- Closes the left side of a benchtop centrifuge's housing and lets in air for the condenser.
- Datum: y from mid-depth, rear positive; z from the bench. Outer face is 335 mm left of centre.
- Base: top face at z 54; M4 screws from below at y −260, −170 and 265, 18 mm inside the outer face.
- Rear panel: lies against y 308; M4 screws at z 90, 230 and 360, 15 mm inside the outer face.
- Outline follows the housing: front at y −310 up to z 311, slope to y −216, z 412, then a crown peaking at z 456 and falling to 428 at y 310.
- Two deck brackets are welded inside, under z 404, at y −152 and 270.
- An M5 earth stud for the panel's bonding lead is welded inside at y −250, z 120; its thread and seat stay free of paint.
- Air: at least 120 cm² open, ahead of the fans at y 200; no opening wider than 5 mm.
- Indoor use, wiped with ethanol. 600 a year.

The panel has to join two neighbours at right angles and breathe, so one piece of 2 mm DC01 sheet does it: laser-cut, bent twice and powder coated. A press tool for the outline and slots isn't worth having for 600.

Both flanges turn inward and are 24 mm wide. The foot flange lies on the base at z 54, the rear one against y 308. Each has three holes for M4 nuts, because 2 mm sheet is too thin for a good thread. The rear flange takes clinch nuts in 5.4 mm holes. In the foot flange the base's screws put the holes 18 mm inside the outer face, only 6 mm from the free edge. That is 0.9 mm less than the 6.9 mm an M4 clinch nut needs, so the edge could bulge and the nut hold poorly, and a flange 1 mm wider would touch the compressor's base plate. The foot flange therefore takes M4 weld nuts (DIN 929) in 6 mm holes. They aren't pressed into the sheet, and at 9 mm across flats their corners reach only 5.2 mm from the centre. They are welded on top of the flange before coating, and their threads are masked. The flanges stop short of each other, and the face is cut back at the rear, so the two bends don't collide in the corner.

Air comes through 48 slots of 74 × 4 mm, in four columns of twelve. Each opens 2.9 cm², together 140 cm². They run from y −200 to 120, ahead of the fans. Webs of 8 mm between them keep the field stiff.

The model still lacks the two deck brackets, the earth stud and the foot flange's three weld nuts. The part in CadQuery (millimetres):

```python
"""Left side."""

from math import cos, radians, sin, tan
import cadquery as cq

HALF_W, FRONT, REAR = 335, -310, 310
PANEL = 2
INSIDE, BACK = HALF_W - PANEL, REAR - PANEL
BASE_Z = 54
CREASE_Z = 310
BROW_Z = 410
LEAN = 43
BROW_Y = FRONT + (BROW_Z - CREASE_Z) * tan(radians(LEAN))
DECK_Z = BROW_Z - PANEL
NOSE_R, NOSE_ANGLE, ROOF_R, ROOF_ANGLE = 90, 38, 1300, 20.2
FLANGE = 24
SIDE_SCREWS = [(x, y) for x in (-317, 317) for y in (-260, -170, 265)]
REAR_SCREWS = [(x, z) for x in (-320, 320) for z in (90, 230, 360)]
BEND = 2 * PANEL  # outside radius of the folds


def polar(radius, angle):
    return radius * cos(radians(angle)), radius * sin(radians(angle))


def housing_side():
    """The housing's outline seen from the side, stepped in at the rear for the flange."""
    angle = 90 - LEAN
    y, z = BROW_Y + 1, BROW_Z + 2
    outline = cq.Workplane("YZ", origin=(-HALF_W, 0, 0)).moveTo(y, z)
    for radius, turn in ((NOSE_R, NOSE_ANGLE), (ROOF_R, ROOF_ANGLE)):
        dy, dz = polar(radius, angle - 90)
        centre_y, centre_z = y + dy, z + dz
        dy, dz = polar(radius, angle + 90 - turn / 2)
        middle = (centre_y + dy, centre_z + dz)
        dy, dz = polar(radius, angle + 90 - turn)
        end = (centre_y + dy, centre_z + dz)
        angle -= turn
        dy, dz = polar(3 if radius == NOSE_R else (REAR - end[0]) / cos(radians(angle)), angle)
        y, z = end[0] + dy, end[1] + dz
        outline = outline.threePointArc(middle, end).lineTo(y, z)
    foot = BASE_Z + 2 * PANEL
    return (
        outline.lineTo(REAR, DECK_Z + 1)
        .lineTo(BACK - BEND, DECK_Z + 1)
        .lineTo(BACK - BEND, foot)
        .lineTo(FRONT, foot)
        .lineTo(FRONT, CREASE_Z + 1)
        .close()
    )


# foot flange
foot_flange = (
    cq.Workplane("XZ")
    .moveTo(FLANGE - HALF_W, BASE_Z)
    .lineTo(BEND - HALF_W, BASE_Z)
    .tangentArcPoint((-HALF_W, BASE_Z + BEND), relative=False)
    .lineTo(-HALF_W, BASE_Z + 10)
    .lineTo(-INSIDE, BASE_Z + 10)
    .lineTo(-INSIDE, BASE_Z + BEND)
    .tangentArcPoint((BEND - HALF_W, BASE_Z + PANEL), relative=False)
    .lineTo(FLANGE - HALF_W, BASE_Z + PANEL)
    .close()
    .extrude(302, both=True)
)

# rear flange
rear_flange = (
    cq.Workplane("XY", origin=(0, 0, 70))
    .moveTo(FLANGE - HALF_W, BACK)
    .lineTo(BEND - HALF_W, BACK)
    .tangentArcPoint((-HALF_W, BACK - BEND), relative=False)
    .lineTo(-HALF_W, BACK - 10)
    .lineTo(-INSIDE, BACK - 10)
    .lineTo(-INSIDE, BACK - BEND)
    .tangentArcPoint((BEND - HALF_W, BACK - PANEL), relative=False)
    .lineTo(FLANGE - HALF_W, BACK - PANEL)
    .close()
    .extrude(325)
)

side_bores = (
    cq.Workplane("XY", origin=(0, 0, BASE_Z))
    .pushPoints(SIDE_SCREWS[:3])
    .circle(6 / 2)  # for weld nuts; clinch nuts would sit too near the edge
    .extrude(PANEL)
)
rear_bores = (
    cq.Workplane("XZ", origin=(0, BACK, 0))
    .pushPoints(REAR_SCREWS[:3])
    .circle(5.4 / 2)
    .extrude(PANEL)
)

# air for the condenser
vents = (
    cq.Workplane("YZ", origin=(-HALF_W, 0, 0))
    .center(-40, 186)
    .rarray(82, 12, 4, 12)
    .slot2D(74, 4)
    .extrude(PANEL)
)

result = (
    housing_side()
    .extrude(PANEL)
    .union(foot_flange)
    .union(rear_flange)
    .cut(side_bores)
    .cut(rear_bores)
    .cut(vents)
)
```
